A training drone stands on four tubular legs, each of which needs a fitting under the body. The datum is the centre of a level pad that faces down, with M4 threads at 24 mm across the aircraft by 33 mm fore and aft; from there the leg's axis runs down and outward at 20° from upright, and the leg, 18 mm in diameter with a 1.5 mm wall, must stop 9 mm along that axis and has a 4.2 mm fore-and-aft cross hole 25 mm below its top. A hard landing pushes up with 255 N at a point 154 mm outboard of the datum and 424 mm below it, in wet and dusty fields, and the yearly need is 12,000.

The angle between pad and leg makes this awkward to machine but easy to mould. I use PA6-GF30 and draw along the leg's axis, with the parting on the slanted flange.

The bore is 18.2 mm and holds 37 mm of leg, up to a ledge that takes the end load. The collar is about 25 mm across near the ledge. There the landing gives 255 × 0.151 = 39 N m. If the collar carried this alone, its 1,080 mm³ would see 36 MPa. A sharp corner between collar and flange could raise this two to three times, to 70 to 110 MPa, and moist PA6-GF30 breaks at about 100. So that corner has a 1.5 mm radius all round, some 0.4 of the wall's thickness, which brings the factor down to about 1.7 and the peak to 36 × 1.7 = 61 MPa; the screw heads leave room for it.

The flange is 4 mm thick. It tips about its outer edge, some 20 mm from the centre, so each inner screw pulls about 255 × 134 / 32 / 2 = 530 N. The pad's threads must be tested at that load.

A cross bolt keeps the leg in. Its hole and the flange's four are drilled in a jig, as none lies along the draw.

CAD program (CadQuery, mm):

```python
"""Leg socket."""

import math
import cadquery as cq

DRAFT = 1
CLEAR = {3: 3.4, 4: 4.5}  # clearance holes
LEG_BOLTS = (24, 33)
SEAT_PLAY = 0.2
LEG_LEAN = 20
LEG_D = 18
LEG_SOCKET_D, LEG_SOCKET_LONG, LEG_STOP, LEG_FLANGE, LEG_BOLT_AT = 24, 46, 9, 4, 34
LEG_CORNER_R = 1.5  # where the collar meets the flange: a landing bends it most there


def lean(depth, angle=DRAFT):
    """How far a drafted face runs in over its depth."""
    return abs(depth) * math.tan(math.radians(angle))


def lathed(profile):
    """A profile of (radius, height), revolved about the z axis."""
    return cq.Workplane("XZ").polyline(profile).close().revolve(360, (0, 0), (0, 1))


TILT = math.radians(LEG_LEAN)
# the level plane, seen from a leg whose axis is z
LEVEL = cq.Plane(
    origin=(0, 0, 0),
    xDir=(math.cos(TILT), 0, -math.sin(TILT)),
    normal=(math.sin(TILT), 0, math.cos(TILT)),
)


def under_level(depth):
    return cq.Workplane(LEVEL).rect(160, 160).extrude(-depth)


def leg_collar(long, full_at):
    """A drafted collar that has the socket's diameter at that depth."""
    top = LEG_SOCKET_D / 2 + lean(full_at + 6)
    return lathed([(0, 6), (top, 6), (top - lean(long + 6), -long), (0, -long)])


def in_corner(edge):
    """The collar's outline on the flange's underside."""
    middle = edge.Center()
    on_underside = abs(LEVEL.toLocalCoords(middle).z + LEG_FLANGE) < 0.01
    return on_underside and math.hypot(middle.x, middle.y) < LEG_SOCKET_D / 2 + 1


def leg_socket_moulding():
    seat = (LEG_D + SEAT_PLAY) / 2
    outline = cq.Sketch().rect(37.4, 41.4).vertices().fillet(5).reset()
    flange = (
        cq.Workplane("XY")
        .placeSketch(outline)
        .extrude(9, taper=DRAFT)
        .union(cq.Workplane("XY").placeSketch(outline).extrude(-13, taper=DRAFT))
        .intersect(under_level(LEG_FLANGE))
    )
    collar = leg_collar(LEG_SOCKET_LONG, LEG_BOLT_AT).intersect(under_level(70))
    bore = [
        (0, 8),
        (seat - 1.3, 8),
        (seat - 1, -LEG_STOP),
        (seat, -LEG_STOP),
        (seat, 1 - LEG_SOCKET_LONG),
        (seat + 0.5, -LEG_SOCKET_LONG),
        (0, -LEG_SOCKET_LONG),
    ]
    return (
        flange.union(collar)
        .edges()
        .filter(in_corner)
        .fillet(LEG_CORNER_R)
        .cut(lathed(bore))
    )


flange_holes = (
    cq.Workplane(LEVEL)
    .rarray(*LEG_BOLTS, 2, 2)
    .circle(CLEAR[4] / 2)
    .extrude(-LEG_FLANGE)
)
leg_bolt_hole = (
    cq.Workplane("XZ", origin=(0, 0, -LEG_BOLT_AT))
    .circle(4.2 / 2)
    .extrude(20, both=True)
)

result = leg_socket_moulding().cut(flange_holes).cut(leg_bolt_hole)
```
